Inside each wing of a tilt-rotor model, one piece must carry a rotor arm's load to the spars. Positions are aft of the tilt axis and above or below it.

- Load: 20 N upward at the tilt axis.
- The arm is a tube with an opening 23 mm wide and 21 mm high, ending at 139 mm. A speed controller fills it up to 102 mm. The arm must slide off.
- Cooling slots in the tube's floor, at 116 to 126 and 127 to 137 mm, need air.
- Spar sleeves, to be bonded: 14 mm at 179 mm and 10 mm at 257 mm, both 1 mm above the axis.
- A servo plug, 2.6 x 8 mm, passes at 193 mm, and a thin light lead at 149 mm.
- The wing leaves 11 mm below the axis, and above it 17 mm at 153 and 12 mm at 266.
- 6,000 a year.

The main load is bending in one upright plane, so a flat profile standing on edge is enough. I cut it by laser from 6 mm birch plywood with the face grain lengthwise; it bonds well to carbon sleeves.

The tongue is 20.8 mm high in the 21 mm opening and bears between 108 and 139 mm. Its ends take the moment as a couple: 20 x 108 / 31 = 70 N at the rear and 90 N at the front. Its lower edge is notched to leave 3.5 mm over the cooling slots.

The bending moment peaks at the main sleeve: 20 x 179 = 3,580 N mm. There the rib is 22.8 mm high, less a 14.1 mm hole, which gives about 18.5 N/mm² at the lower edge. Birch plywood takes well over twice that along the grain.

Further aft the moment falls, so a 42 x 8 mm window saves weight. A slot and a 4.5 mm hole pass the leads.

CAD program (build123d, mm):

```python
"""Arm rib. Takes the arm's thrust to both spars. It lies flat, with x aft and y up from the tilt axis.
The places of spars and leads are the model's, with y aft from the nose and z up from the skids; TILT_Y and TILT_Z bring them to the tilt axis."""

from build123d import *

SPAR_Z = 82
SPARS = [(302, 12, 560), (380, 8, 500)]  # y, diameter, length
PLUG_Y = 272
SERVO_LEAD_Y = 316
TILT_Y = 123
TILT_Z = 81
ARM_RIB = [(105, -9), (108, -10.4), (116, -10.4), (118, -7), (135, -7), (136.5, -10.4), (138.8, -10.4), (138.8, -6.8), (167, -7.8), (266, -7.8), (266, 9), (197, 15), (173, 15), (153, 13.5), (139, 10.4), (108, 10.4), (105, 9)]
ARM_RIB_T, ARM_RIB_WINDOW = 6, (224, 42, 8)  # window: middle, length, height

level, (middle, length, high) = SPAR_Z - TILT_Z, ARM_RIB_WINDOW
with BuildPart() as rib:
    with BuildSketch():
        Polygon(*ARM_RIB, align=None)
        for y, d, _ in SPARS:
            with Locations((y - TILT_Y, level)):
                Circle(d / 2 + 1.05, mode=Mode.SUBTRACT)
        with Locations((middle, level + 1)):
            SlotOverall(length, high, mode=Mode.SUBTRACT)
        with Locations((SERVO_LEAD_Y - TILT_Y, level)):  # passes the aileron servo's plug
            SlotOverall(9, 4.5, rotation=90, mode=Mode.SUBTRACT)
        with Locations((PLUG_Y + 0.5 - TILT_Y, level - 2)):  # for the light's lead
            Circle(2.25, mode=Mode.SUBTRACT)
    extrude(amount=ARM_RIB_T)

result = rib.part
```
